A small vehicle carries two shelves in a rack of clamped tubes. This is the rack's corner upright. Four are used per vehicle, 480 a year, and hirers will bend some.

Heights are from the floor:

- Foot: a socket with a 28.3 mm bore, its floor at 89 and its mouth at 154. An M6 bolt crosses it at 120.
- Bought clamps for 28 mm tube grip it at 337 and 857, and must be able to slide to other heights.
- Top: a clamp elbow for the same tube, with its stop at 1,089.
- Load: up to 940 N downward. A sideways push of 150 N at 1,120 is shared by the four posts.
- It is handled daily and in plain view.

The clamps settle the diameter at 28 mm, and sliding them along the post rules out paint. Polished 304 tube needs no coating. It is sawn to 1,000 mm, from the socket's floor to the elbow's stop, so a bent post is replaced by a fresh cut.

A 1 mm wall is enough. The downward 940 N gives 11 MPa over 85 mm². A quarter of the side push is 38 N; even if the post stood alone, this would act 966 mm above the socket's mouth and bend it to about 66 MPa, a third of the tube's yield.

The only machining is a 6.6 mm cross hole, 31 mm from the foot, drilled in a jig. It lies inside the socket, away from the most strained section, and its bolt keeps the post from lifting or turning.

The model, in build123d:

```python
"""Post. z = 0 is its lower end, on the socket's floor, 89 mm above the ground."""

from build123d import *

TUBE_D, TUBE_WALL = 28, 1
RACK_TOP = 1120
TUBE_STOP = 31
POST_Z, POST_BOLT, POST_HOLE = 89, 31, 6.6
POST_L = RACK_TOP - TUBE_STOP - POST_Z


def holes(plane, *sets):
    """Circles on a plane; each set is a diameter and its centres."""
    with BuildSketch(plane) as sketch:
        for d, centres in sets:
            with Locations(*centres):
                Circle(d / 2)
    return sketch.sketch


def tube(d, wall, length):
    with BuildPart() as part:
        with BuildSketch():
            Circle(d / 2)
            Circle(d / 2 - wall, mode=Mode.SUBTRACT)
        extrude(amount=length)
    return part.part


def cross_hole():
    """For the post's bolt"""
    return holes(Plane.YZ, (POST_HOLE, [(0, POST_BOLT)]))


with BuildPart() as post:
    add(tube(TUBE_D, TUBE_WALL, POST_L))
    extrude(cross_hole(), TUBE_D, both=True, mode=Mode.SUBTRACT)

result = post.part
```
